Spacer for the two magnets of a small brushed motor.

- It holds the magnets in position while they are glued into a steel tube of 70 mm bore, and sets them at the right angle to the brushes.
- Datum: front housing's end face at z = 0. The rear cap's face is at z = 72.
- Magnets: two arcs of 130 degrees, 56 mm long, 56 mm bore, 69.9 mm outside, centred top and bottom at z = 31.
- The armature turns inside them, 54.6 mm in diameter.
- Two M4 bolts run the full length, 30 mm left and right of the axis. They are pushed in blind from the rear.
- The front housing has one notch, at the bottom: 6.35 mm wide, 2 mm deep, open from radius 31 to the tube.
- Dry inside, up to about 90 °C. No working load after gluing.
- 50 a year; non-magnetic.

Once the glue has set this part carries nothing, so it can be thin and complicated. Nylon powder printing gives windows, grooves and key in one piece without tooling, and PA12 is non-magnetic and bears 90 °C at this low load.

It is a sleeve of 69.6 mm outside and 57 mm bore, 71.6 mm long, with 0.2 mm of play at each end. The bore stands 0.5 mm back from the magnets' faces, so the armature has 1.2 mm of clearance. Two windows of 130.8 degrees by 56.4 mm take the arcs with a little room for glue.

The two posts between the windows each have a groove 4.7 mm wide, which leads a 4 mm bolt to its thread. A single key, 6.1 mm wide and 2 mm long, drops into the notch. There is only one, so the cage cannot go in half a turn out. Its 0.25 mm of play at 33 mm radius lets the cage turn about 0.2 degrees either way, and the windows add 0.4 for the magnets.

The model, in CadQuery:

```python
"""Magnet cage. Spaces the magnets while they are glued into the tube, and guides the through-bolts; its one key lets it into the nose one way only.

The nose is the front housing. Its end face, z = 0 in the brief, lies at z = 38 here; y points up."""

import cadquery as cq

SIDES = (1, -1)  # top, bottom
NOSE_FACE = 30
SPIGOT_L = 8
SPIGOT_END = NOSE_FACE + SPIGOT_L
CAVITY_D = 62
BOLT_X = 30
BOLT_HOLE = 4.5
KEY_W, KEY_L, KEY_PLAY = 6.35, 2, 0.25  # the notch in the nose that clocks the magnets' cage to the brushes
CAGE_D, CAGE_BORE, CAGE_PLAY = 69.6, 57, 0.2
TUBE_L = 88
CAP_FACE = NOSE_FACE + TUBE_L
CAP_START = CAP_FACE - SPIGOT_L
CORE_Z = 44
CORE_L = 50
MAGNET_ARC = 130
MAGNET_L = 56

WINDOW_ARC = MAGNET_ARC + 0.8

cage = (
    cq.Workplane("XY", origin=(0, 0, SPIGOT_END + CAGE_PLAY))
    .circle(CAGE_D / 2)
    .circle(CAGE_BORE / 2)
    .extrude(CAP_START - SPIGOT_END - 2 * CAGE_PLAY)
)

window = (
    cq.Workplane("XZ")
    .moveTo(CAGE_BORE / 4 + CAGE_D / 4, CORE_Z + CORE_L / 2)
    .rect(CAGE_D / 2, MAGNET_L + 2 * CAGE_PLAY)
    .revolve(WINDOW_ARC, (0, 0, 0), (0, 1, 0))
)
for side in SIDES:
    cage = cage.cut(window.rotate((0, 0, 0), (0, 0, 1), side * 90 - WINDOW_ARC / 2))

bolt_slot = (
    cq.Workplane("XY", origin=(0, 0, SPIGOT_END))
    .slot2D(2 * BOLT_X + BOLT_HOLE + CAGE_PLAY, BOLT_HOLE + CAGE_PLAY)
    .extrude(TUBE_L)
)
cage = cage.cut(bolt_slot)

key_plane = cq.Workplane("XY", origin=(0, 0, SPIGOT_END + CAGE_PLAY))
key = (
    key_plane.circle(CAGE_D / 2)
    .circle(CAVITY_D / 2)
    .extrude(-KEY_L)
    .intersect(
        cq.Workplane("XY", origin=(0, 0, SPIGOT_END + CAGE_PLAY))
        .center(0, -CAGE_D / 2)
        .rect(KEY_W - KEY_PLAY, CAGE_D)
        .extrude(-KEY_L)
    )
)

result = cage.union(key)
```
